A stepper motor hangs under the spill recess of a dispenser's deck and drives a rack above it. Where its shaft comes through, a housing must keep liquid out and hold the rack in mesh. Heights are from the recess floor, other positions from the shaft's axis.

- Recess: 3 mm deep, 1.5 mm sheet, with a 14.1 mm hole on the axis.
- Motor: 5 mm shaft; four M3 countersunk screws with sealing rings, on a 26 mm square, run down into it.
- Seals: O-ring 44 x 1.5 mm on the floor; lip seal 5 x 10 x 2 mm on the shaft.
- Pinion: 18 mm hub from height 4; teeth 30.4 mm across from height 9.5.
- Rack: 5 mm steel bar, axis 16.1 mm in front, at height 11.5. Driven with 12.5 N, its teeth push it away with 4.5 N. Its only support is up to 183 mm along it.
- A carriage passes over at height 15.5.
- Ethanol, water; 500 a year.

Left to itself, the rack would bend right out of mesh. Its teeth, 1.8 mm deep, leave a section of only 9.5 mm⁴ under them; just the last 23 mm before the support are uncut, with 30.7 mm⁴: 4.5 x (160³ / 9.5 + (183³ - 160³) / 30.7) / (3 x 193 000) = 3.9 mm. Even if the teeth themselves stiffen their stretch by half, that is 2.7 mm. So the housing has a cheek, 20 mm wide and 13.5 mm high, that stands 0.2 mm in front of the rack.

Housing and cheek are milled in one piece from acetal, on which the steel rack can slide and which stands ethanol.

The disc is 3.5 mm thick. That puts its top 0.5 mm above a full recess, so a spill does not stand on the shaft seal, and leaves 0.5 mm under the pinion's hub.

Underneath, the rim is cut back by 1.15 mm outside a 44 mm diameter. It squeezes the O-ring by 23%, outside all four screws. The lip seal sits in a 10 mm pocket, 2 mm deep.

A 14 mm spigot centres the part in the deck. At 1.3 mm long it does not reach through the sheet.

The part in build123d (millimetres):

```python
"""Pinion boss."""

from build123d import *

DECK_Z = 59
SPILL_DEEP = 3
MID_Y = -66
RAIL_Z = 67.5
RAIL_D = 5
MODULE = 0.8
TEETH = 36
RACK_PITCH_Y = RAIL_D / 2 - MODULE
PINION_Y = MID_Y + RACK_PITCH_Y + MODULE * TEETH / 2
BOSS_D = 48
BOSS_H = 3.5
BOSS_SEAL = 44
SPIGOT_D, SPIGOT_L, LIP_SEAL_D, LIP_SEAL_H = 14, 1.3, 10, 2
CARRIER_MOTOR = dict(side=35, length=34, pitch=26, deep=4, shaft=22, flat=10)  # NEMA 14
GLAND = 1.15
ON, BELOW = (Align.CENTER, Align.CENTER, Align.MIN), (Align.CENTER, Align.CENTER, Align.MAX)
CUT = Mode.SUBTRACT


def grid(length, width, x=0, y=0):
    return [(x + i * length / 2, y + j * width / 2) for i in (-1, 1) for j in (-1, 1)]


def rect(x, y, radius=0, mode=Mode.ADD):
    """A rectangle from x[0] to x[1] and from y[0] to y[1]."""
    with Locations((sum(x) / 2, sum(y) / 2)):
        size = abs(x[1] - x[0]), abs(y[1] - y[0])
        RectangleRounded(*size, radius, mode=mode) if radius else Rectangle(*size, mode=mode)


def holes(places, d, depth):
    with Locations(*places):
        Cylinder(d / 2, depth, align=BELOW, mode=CUT)


with BuildPart() as boss:
    Cylinder(BOSS_D / 2, BOSS_H, align=ON)
    with BuildSketch():
        Circle(BOSS_D / 2)
        rect((-10, 10), (-BOSS_D, MID_Y - RAIL_D / 2 - 0.2 - PINION_Y), mode=Mode.INTERSECT)
    extrude(amount=RAIL_Z + 2 - DECK_Z + SPILL_DEEP)
    Cylinder(SPIGOT_D / 2, SPIGOT_L, align=BELOW)
    holes([(0, 0, BOSS_H)], 6, BOSS_H + SPIGOT_L)
    holes([(0, 0, BOSS_H)], LIP_SEAL_D, LIP_SEAL_H)
    with BuildSketch():
        Circle(BOSS_D / 2)
        Circle(BOSS_SEAL / 2, mode=CUT)
    extrude(amount=GLAND, mode=CUT)
    with Locations(*[(x, y, BOSS_H) for x, y in grid(*[CARRIER_MOTOR["pitch"]] * 2)]):
        CounterSinkHole(1.7, 3.4, counter_sink_angle=90, depth=BOSS_H)

result = boss.part
```
